Under a two-finger robot gripper, three shafts need their lower ends held in place. Design the piece that holds them.

Datum: midway between two meshing toothed links; x across, y forward.

- Two steel posts at (24, -17) and (-24, -17), each with an M3 screw along its axis. Their upper ends are fixed in a frame.
- A short pin at (10, 0), held by an M3 screw from below; one toothed link turns on it. Nothing else holds this pin.
- The other link turns about (-10, 0). Screw heads beneath it sweep a circle of 10 mm radius, at the level of this piece.
- The pitch radius is 10 mm. With the servo stalled at 1.5 N m, half passes through the teeth.
- The three positions decide how the teeth mesh.
- 200 a year.

The teeth mesh well only if the free pin stays in place relative to the posts. All three holes are therefore drilled in one jig, at 3.1 mm, close enough for M3 screws to locate.

A flat plate is enough. The teeth push with 0.75 / 0.010 = 75 N, about 80 N along the line of pressure, and this acts in the plane of the plate, where even thin metal is stiff. So it is laser-cut from 1.9 mm 6061.

A 9 mm bar joins the two posts. From it a tongue runs forward to the pin, broad at its root to resist the push sideways. The other side is left open: the bar's edge passes 12.5 mm from the servo's axis, outside the 10 mm swept by the screw heads.

Anodising it black finishes the piece.

The part in build123d (millimetres):

```python
"""Gripper keel."""

from collections import namedtuple
from math import acos, radians, sin, tan
from build123d import *

def grid(xs, ys):
    return [(x, y) for x in xs for y in ys]


def both(value):
    return (-value, value)


T19 = 1.9
PITCH = {2.5: 0.45, 3: 0.5, 4: 0.7, 5: 0.8, 6: 1, 8: 1.25}
CLEAR = {2.5: 2.9, 3: 3.4, 4: 4.5, 5: 5.5, 6: 6.6}
SUNK = {3: 6.8, 4: 9}  # seats of ISO 10642 heads
LEAD_IN = 0.3
CLOSE_HOLE = 3.1  # where an M3 screw locates
GEAR_MODULE = 1.25
GEAR_TEETH = 16
GEAR_R = GEAR_MODULE * GEAR_TEETH / 2
JAW_OFFSET = (14, -17)
JAW_PIVOT = (GEAR_R + JAW_OFFSET[0], JAW_OFFSET[1])
UNDER = (Align.CENTER, Align.CENTER, Align.MAX)
CUT = Mode.SUBTRACT
DOWN = (0, 0, -1)
Bore = namedtuple("Bore", "kind d at along depth blind", defaults=[False])


def through(kind, d, points, t, along=DOWN):
    return [Bore(kind, d, (x, y, t if along == DOWN else 0), along, t) for x, y in points]


def bore(holes):
    for h in holes:
        with Locations(Plane(h.at, z_dir=-Vector(h.along))):
            d = CLEAR[h.d] if h.kind == "sink" else h.d
            Cylinder(d / 2, h.depth, align=UNDER, mode=CUT)
            if h.kind == "seat":
                with Locations((0, 0, -h.depth)):
                    Cone(0, d / 2, d / 2 / tan(radians(59)), align=UNDER, mode=CUT)
            elif h.blind:
                Cylinder((d - PITCH[d]) / 2, h.depth + 2 * PITCH[d], align=UNDER, mode=CUT)
            if h.kind in ("sink", "ream"):
                mouth = SUNK[h.d] if h.kind == "sink" else d + 2 * LEAD_IN
                Cone(d / 2, mouth / 2, (mouth - d) / 2, align=UNDER, mode=CUT)


def rounded(corners, radius=0, mode=Mode.ADD):
    """A polygon whose corners are (x, y), or (x, y, a radius of their own)."""
    ends = []
    for before, here, after in zip([corners[-1], *corners], corners, [*corners[1:], corners[0]]):
        r, p = here[2] if len(here) > 2 else radius, Vector(*here[:2])
        a, b = (Vector(*before[:2]) - p).normalized(), (Vector(*after[:2]) - p).normalized()
        half = acos(max(-1, min(1, a.dot(b)))) / 2
        ends.append((p + a * (r / tan(half)), p + (a + b).normalized() * (r / sin(half) - r), p + b * (r / tan(half))) if r else (p, None, p))
    edges = []
    for (a, middle, b), (following, _, _) in zip(ends, [*ends[1:], ends[0]]):
        if middle is not None:
            edges.append(Edge.make_three_point_arc(a, middle, b))
        if (following - b).length > 1e-6:
            edges.append(Edge.make_line(b, following))
    face = Face(Wire(edges))
    add(face if face.normal_at().Z > 0 else -face, mode=mode)


JAW_PIVOTS = grid(both(JAW_PIVOT[0]), [JAW_PIVOT[1]])
KEEL_BORES = through("drill", CLOSE_HOLE, JAW_PIVOTS + [(GEAR_R, 0)], T19)

x, y = JAW_PIVOT
with BuildPart() as p:
    with BuildSketch():
        rounded([(-x - 4.5, y - 4.5), (x + 4.5, y - 4.5), (x + 4.5, y + 4.5), (GEAR_R + 4, 5), (GEAR_R - 5, 5), (GEAR_R - 7, y + 4.5), (-x - 4.5, y + 4.5)], 4)
    extrude(amount=T19)
    bore(KEEL_BORES)

result = p.part
```
